A robot arm's turntable must be caught softly if it overruns its turn in either direction. This part hangs under the turntable, strikes a fixed blade and passes the blow to rubber pads. Radii are from the turning axis, heights from the underside of the foot.

- Pivot: a vertical 12 mm pin at radius 109.
- Room in height: 28 to 58 mm. A belt runs at radius 97.
- Pads: one on each side, 30 mm long and 25 high, centred at radius 135 and height 43. Their free faces are 11.4 mm apart.
- Blade: 8 mm wide, radius 160 to 170, height 36 to 47.
- Fixed posts from radius 160 outward stand up to height 36; a cover ring begins at radius 170.
- Worst blow: about 6 kN at the blade, with a swing of 25°.
- 150 a year, in a dusty workshop.

The blow bends a short lever, so I start with its section. From the blade's contact at radius 164.5 to the pads' middle is 29.5 mm: 6 kN × 29.5 mm = 177 N m. A body 12 mm wide and 29.6 high then sees 177 000 / 710 = 249 MPa. Aluminium 6061 would be close to its yield, so this is 42CrMo4, milled from a block in two set-ups with the pivot hole bored.

The 12 mm width also squeezes each pad by 0.3 mm, which centres the dog without rattle. The height leaves 0.2 mm above and below.

The full-height body ends at radius 155, inside the posts. From there only a finger goes on, narrowing to 8 mm and between heights 37 and 47, so it passes over the posts and meets the blade. It reaches radius 169, 1 mm short of the ring. Where it has narrowed, the stress is again about 250 MPa, with a 6 mm radius there. The hub is 19 mm across, which leaves 3.5 mm round the pin and clears the belt.

The pivot hole is bored to between 12.03 and 12.06 mm, and drawn at the middle, 12.045 mm. A 12 mm dowel pin may measure up to 12.018 mm, and in a hole of 12.00 mm the dog would bind on it instead of swinging. This hole leaves even the thickest pin 0.012 mm of play.

The model, in FreeCAD:

```python
"""Turn dog."""

import FreeCAD as App
import Part
from FreeCAD import Vector

LEAD_IN = 0.4
DOG_PIN = (12, 45)
DOG_PIN_PLAY = 0.045      # the dog swings on its pin: bore to 12.03 to 12.06
DOG_AT, DOG_W, DOG_HUB_D, DOG_END, DOG_PLAY = 109, 12, 19, 155, 0.2
FINGER_REACH, DOG_FINGER_W, DOG_FINGER_Z = 169, 8, (37, 47)
TRAY_FLOOR = 28
TABLE_TOP = 70
TABLE_T = 12
TABLE_Z = TABLE_TOP - TABLE_T


def uprights(shape, x0, x1):
    """The vertical edges of a shape between x0 and x1."""
    return [e for e in shape.Edges if e.BoundBox.ZLength > 1 and x0 < e.CenterOfMass.x < x1]


def bore(spot, diameter, depth):
    """A fitting bore with its lead-in, down from spot."""
    hole = Part.makeCylinder(diameter / 2, depth + 1, spot - Vector(0, 0, depth + 1))
    sink = Part.makeCone(diameter / 2, diameter / 2 + LEAD_IN, LEAD_IN, spot - Vector(0, 0, LEAD_IN))
    return [hole, sink]


low, high = TRAY_FLOOR + DOG_PLAY, TABLE_Z - DOG_PLAY

hub = Part.makeCylinder(DOG_HUB_D / 2, high - low, Vector(DOG_AT, 0, low))
arm = Part.makeBox(DOG_END - DOG_AT, DOG_W, high - low, Vector(DOG_AT, -DOG_W / 2, low))
lever = hub.fuse(arm).removeSplitter()
lever = lever.makeFillet(6, uprights(lever, DOG_AT, DOG_END - 1))

side = [(DOG_END - 4, DOG_W / 2), (DOG_END, DOG_W / 2), (DOG_END + 5, DOG_FINGER_W / 2), (FINGER_REACH, DOG_FINGER_W / 2)]
corners = [Vector(x, -y, DOG_FINGER_Z[0]) for x, y in side] + [Vector(x, y, DOG_FINGER_Z[0]) for x, y in side[::-1]]
finger = Part.Face(Part.makePolygon(corners + corners[:1])).extrude(Vector(0, 0, DOG_FINGER_Z[1] - DOG_FINGER_Z[0]))
finger = finger.makeFillet(6, uprights(finger, DOG_END + 4, DOG_END + 6))
finger = finger.makeFillet(1, uprights(finger, FINGER_REACH - 0.1, FINGER_REACH + 0.1))

dog = lever.fuse(finger).removeSplitter()
dog = dog.cut(bore(Vector(DOG_AT, 0, high), DOG_PIN[0] + DOG_PIN_PLAY, high - low))

result = dog.removeSplitter()
Part.show(result)
```
